The motor controller of a spraying drone rides on the arm, under the rotor. This part houses it and sheds its heat.

Datum: the arm tube's axis; x along it from the controller's middle toward the motor, z sideways away from the tube, y vertical.
- Tube: 50 mm. A lid closes round its far side, meets this part near z = 1, and takes M4 screws at x = ±52, y = ±51.5.
- Board: 156 × 82 mm, its cool face at z = 42, M3 screws at x = ±72, y = ±35. A soft thermal pad, 3.5 mm thick when free, covers its power stage.
- A status lamp on the board shines outward at x = -73 through a 9 × 48 mm lens.
- The motor's mount begins at x = 97.
- In hover the board passes 68 A at 52 V, with the rotor's air blowing down along y.
- The board is potted in place. Chemicals and daily hosing.
- 80,000 a year.

Housing and heat sink in one piece save a joint in the heat's path, so the case is A380, die-cast and tapped. It is a tray 186 by 94 mm with 2 mm walls, which also holds the potting while it sets. Its end walls are arched to sit on the tube, and it stops 4 mm short of the motor's mount.

The inner face lies at z = 45, so four 3 mm stand-offs hold the board and squeeze the pad from 3.5 to 3 mm. The 29 fins run along y, in line with the rotor's air. At 8 mm high they add 2 × 29 × 8 × 86 = 40,000 mm² of surface, three times the roof that they cover. They taper to leave the die. Pillars among and beside them give the board's M3 screws more thread than a 2 mm wall could. Holes right through, 13 mm from the stand-offs, would come out at the pillars' tops, z = 55, and water and chemicals could creep along the threads to the board. So they are blind: 10 mm deep, to z = 52, with 7 mm of full thread, which keeps over 2 mm of metal beyond the drill's point. Four ears carry the lid's screws outside the potted room, and a slot takes the lens.

CAD program (CadQuery, mm):

```python
"""Controller case."""

import math
import cadquery as cq

DIE_DRAFT = 1.5


def tan(angle):
    return math.tan(math.radians(angle))


def grid(x, y):
    return [(x, y), (-x, y), (-x, -y), (x, -y)]


def both(half):
    """An outline from its +x half."""
    return [*half, *[(-x, y) for x, y in reversed(half)]]


TUBE_D = 50
SPLIT = 1
ESC_L = 186
ESC_W = 94
ESC_CORNER = 13
ESC_FLOOR = 45
ESC_WALL = 2
FIN_H = 8
FINS = 29
FIN_PITCH = 5.1
FINS_X = 7
ESC_SCREWS = grid(52, 51.5)
ESC_BOARD_SCREWS = grid(72, 35)
ESC_PAD = 3
LAMP_X = -73
LAMP_SLOT = (9, 48)

ESC_PLAN = both([(ESC_L / 2 - ESC_CORNER, -ESC_W / 2), (ESC_L / 2, ESC_CORNER - ESC_W / 2), (ESC_L / 2, ESC_W / 2 - ESC_CORNER), (ESC_L / 2 - ESC_CORNER, ESC_W / 2)])
ESC_EAR = 7


def level(z, x=0):
    return cq.Workplane("XY", origin=(x, 0, z))


def esc_outline(grow=0):
    """The case outline at the split, with corners of radius 8, offset outward by grow."""
    return level(SPLIT).polyline(ESC_PLAN).close().offset2D(-8).offset2D(8 + grow)


def esc_ears():
    ear = cq.Sketch().rect(10, 6.2 + 4.5).vertices().fillet(2.5)
    spots = [(x, y - math.copysign((6.2 - 4.5) / 2, y)) for x, y in ESC_SCREWS]
    return level(SPLIT).pushPoints(spots).placeSketch(ear).extrude(ESC_EAR, taper=2)


def fins(top):
    fin = (
        level(top - 1.5)
        .rect(2 * 1.3, ESC_W - 4)
        .workplane(offset=FIN_H + 1.5)
        .rect(2 * 0.8, ESC_W - 12)
        .loft(ruled=True)
        .val()
    )
    return level(0, FINS_X).rarray(FIN_PITCH, 1, FINS, 1).eachpoint(lambda loc: fin.moved(loc))


def board_bosses(top):
    """Round bosses that narrow away from both sides of the wall."""
    r = 7 / 2
    boss = (
        cq.Workplane("XZ")
        .polyline([
            (0, ESC_FLOOR - ESC_PAD),
            (r - ESC_PAD * tan(3), ESC_FLOOR - ESC_PAD),
            (r, ESC_FLOOR),
            (r, top),
            (r - FIN_H * tan(3), top + FIN_H),
            (0, top + FIN_H),
        ])
        .close()
        .revolve(360, (0, 0, 0), (0, 1, 0))
        .val()
    )
    return level(0).pushPoints(ESC_BOARD_SCREWS).eachpoint(lambda loc: boss.moved(loc))


def case_casting():
    top = ESC_FLOOR + ESC_WALL
    case = esc_outline().extrude(top - SPLIT, taper=DIE_DRAFT).faces(">Z").edges().fillet(3)
    case = case.union(esc_ears()).union(fins(top))
    case = case.cut(esc_outline(-ESC_WALL).extrude(ESC_FLOOR - SPLIT, taper=DIE_DRAFT))
    case = case.union(board_bosses(top))
    lamp_slot = cq.Sketch().rect(*LAMP_SLOT).vertices().fillet(4)
    case = case.cut(level(top, LAMP_X).placeSketch(lamp_slot).extrude(-ESC_WALL, taper=3))
    return case.cut(cq.Workplane("YZ").circle(TUBE_D / 2).extrude(400, both=True))


# Tapped holes are drawn at their major diameter.
ear_holes = level(SPLIT).pushPoints(ESC_SCREWS).circle(4 / 2).extrude(ESC_EAR + 1)
board_holes = (
    level(ESC_FLOOR - ESC_PAD)
    .pushPoints(ESC_BOARD_SCREWS)
    .circle(3 / 2)
    .extrude(ESC_PAD + ESC_WALL + FIN_H - 3)  # blind, to keep water out; 7 mm of full thread
)

result = case_casting().cut(ear_holes).cut(board_holes)
```
